- What it does: clamps the outer rings of a worm's thrust bearings in their housing, and can be undone for service.
- Datum: the bearings' outer face, distances toward the motor. The outer rings are 24 mm in diameter; the inner rings turn and must stay free.
- The housing has an M26 x 1 thread from 1.5 to 9.5 mm, where it ends at its outer face. Between thread and bearings the bore is 25 mm.
- A hexagon nut turns with the worm right against the inner rings: 16 mm across flats, 5 mm thick. The worm's M10 thread reaches to 7.5 mm, then its shaft is 8 mm.
- A coupling turns from 14 mm outward.
- Thrust 222 N, 1,200 N in a stall. Speed 750 rpm.
- Quantity 400 a year.

The clamping has to reach past a turning hexagon nut, so this nut is a cup. A recess 20.5 mm wide and 6.5 mm deep clears the hexagon's 18.5 mm corners and leaves 1.5 mm in front of it. Behind the recess an 11 mm hole lets the M10 thread and the shaft through.

The nose is 23.6 mm outside. It stays within the 24 mm outer rings and lies under the root of the M26 x 1 thread, so the threading tool runs out over it. Its end ring has 107 mm², which a stall loads with 1,200 / 107 = 11 MPa.

The thread is 7 mm long, of which 5.5 mm engage. The whole nut is 11 mm long and stands 1.5 mm out of the housing, 3 mm short of the coupling. No hexagon or wrench fits there, so two 3 mm holes, 19 mm apart, take a pin spanner.

Free-cutting steel suits a part that is all turning and threading. It is blackened against rust.

The part in CadQuery (millimetres):

```python
"""Bearing nut. Tightened home with a pin spanner, its nose clamps the pair's outer rings; the pair is sold with its preload.

z = 0 is the face toward the motor, 11 mm from the bearings' outer face; z runs toward the bearings.
"""

from math import cos, radians, sin, tan
import cadquery as cq

POINT = 140  # carbide drills
NUT_D = 26
NUT_PITCH = 1
NUT_LEN = 11
NUT_THREAD = 7
NUT_NOSE = 23.6
NUT_HOLE = 11
NUT_RECESS, NUT_RELIEF, PIN_D, PIN_PCD, PIN_DEPTH = 20.5, 6.5, 3, 19, 3


def polar(r, angle):
    return r * cos(radians(angle)), r * sin(radians(angle))


def circle_of(pcd, count, start=0):
    return [polar(pcd / 2, start + 360 * k / count) for k in range(count)]


PIN_HOLES = circle_of(PIN_PCD, 2)


def turned(profile):
    """A solid of revolution about z, from (diameter, z) corners."""
    return (
        cq.Workplane("XZ")
        .polyline([(d / 2, z) for d, z in profile])
        .close()
        .revolve(360, (0, 0, 0), (0, 1, 0))
    )


def drilled(d, depth):
    """A drilled hole with its point, above z = 0."""
    return turned([(0, 0), (d, 0), (d, depth), (0, depth + d / 2 / tan(radians(POINT / 2)))])


NUT_RIM = [(NUT_D - 2 * NUT_PITCH, 0), (NUT_D, NUT_PITCH), (NUT_D, NUT_THREAD), (NUT_NOSE, NUT_THREAD + (NUT_D - NUT_NOSE) / 2), (NUT_NOSE, NUT_LEN)]

nut = turned([(NUT_HOLE, 0), *NUT_RIM, (NUT_RECESS, NUT_LEN), (NUT_RECESS, NUT_LEN - NUT_RELIEF), (NUT_HOLE, NUT_LEN - NUT_RELIEF)])
for x, y in PIN_HOLES:
    nut = nut.cut(drilled(PIN_D, PIN_DEPTH).translate((x, y, 0)))

result = nut
```
